In this 12 tonne shop press the jack stands on a sliding carrier and pushes its ram up against the header, so the carrier goes down with the jack and presses the work through a 40 mm round nose under it, on the ram's axis, with up to 126 kN. Measured from that axis, the jack's foot plate reaches 53 mm left, 70 mm right and 51 mm to front and rear, with two M8 screws 44 mm to either side and 36 mm behind. Return springs pull up 180 mm to either side with up to 517 N each. The carrier is guided by two posts, 100 ± 2 mm wide front to back, whose flange edges stand 221 mm to either side, and must not turn as the user pumps; 4,000 a year, for damp garages.

Jack and nose sit on one axis, so the pressing force only squeezes the sheet between them: 126,000 N / 1,257 mm² = 100 MPa, which mild steel S235 takes. That lets the carriage be one folded channel, 4.76 mm thick, open downward, with 40 mm flanges.

The flanges do two jobs. They stiffen the carriage against the springs, where 517 N × 180 mm / 3,920 mm³ gives 24 MPa, and they guide it. They stand 104 mm apart inside, 4 mm more than the nominal post, which covers rolling tolerance and powder coat.

The carriage is 494 mm long. At each end the web is cut back to 219 mm from the axis, 2 mm clear of the post, while the flanges run on to 247 mm and straddle it, which keeps the carriage from turning beyond its play. The notch corners are rounded to only 1.5 mm, so that they end 0.5 mm short of the post and the flanges do the guiding. A 4.8 mm radius would be too much: with the carriage centred on 102 mm posts, a post's corner would stand √(2.8² + 3.8²) = 4.72 mm from the rounding's centre; that leaves 0.08 mm, less than the powder coat, and the carriage would bind. Two 9 mm holes take the jack's M8 screws; nose and spring eyes are welded on.

CAD program (build123d, mm):

```python
"""Carriage, drawn upside down: the jack stands on the face at z = 0, the flanges point to +z, and the rear is at -y."""

from build123d import *

WIDTH = 534
POST_D = 100
POST_FLANGE = 46
M8_HOLE = 9
GUIDE_GAP, GUIDE_X = POST_D + 4, WIDTH / 2 - POST_FLANGE - 2  # the carriage slides on the posts as rolled and coated
CARRIAGE_L = 494
CARRIAGE_H = 40
CARRIAGE_T = 4.76
CARRIAGE_R = 5
CARRIAGE_W = GUIDE_GAP + 2 * CARRIAGE_T
NOTCH_R = 1.5  # the web is cut back, and its corners end short of the posts, so that the flanges guide
SCREW_X = 44
SCREW_Y = 36
SIDES = (-1, 1)
JACK_SCREWS = [(s * SCREW_X, SCREW_Y) for s in SIDES]
CUT = Mode.SUBTRACT

with BuildPart() as carriage:
    with BuildSketch(Plane.YZ):
        with Locations((0, CARRIAGE_H)):
            RectangleRounded(CARRIAGE_W, 2 * CARRIAGE_H, CARRIAGE_R + CARRIAGE_T)
            RectangleRounded(GUIDE_GAP, 2 * (CARRIAGE_H - CARRIAGE_T), CARRIAGE_R, mode=CUT)
        split(bisect_by=Plane.XZ.offset(-CARRIAGE_H))
    extrude(amount=CARRIAGE_L / 2, both=True)
    with BuildSketch():
        with Locations(*[(s * CARRIAGE_L / 2, 0) for s in SIDES]):
            RectangleRounded(CARRIAGE_L - 2 * GUIDE_X, GUIDE_GAP, NOTCH_R)
    extrude(amount=CARRIAGE_H, mode=CUT)
    with Locations(*[(x, -y) for x, y in JACK_SCREWS]):
        Hole(M8_HOLE / 2, 2 * CARRIAGE_T)

result = carriage.part
```
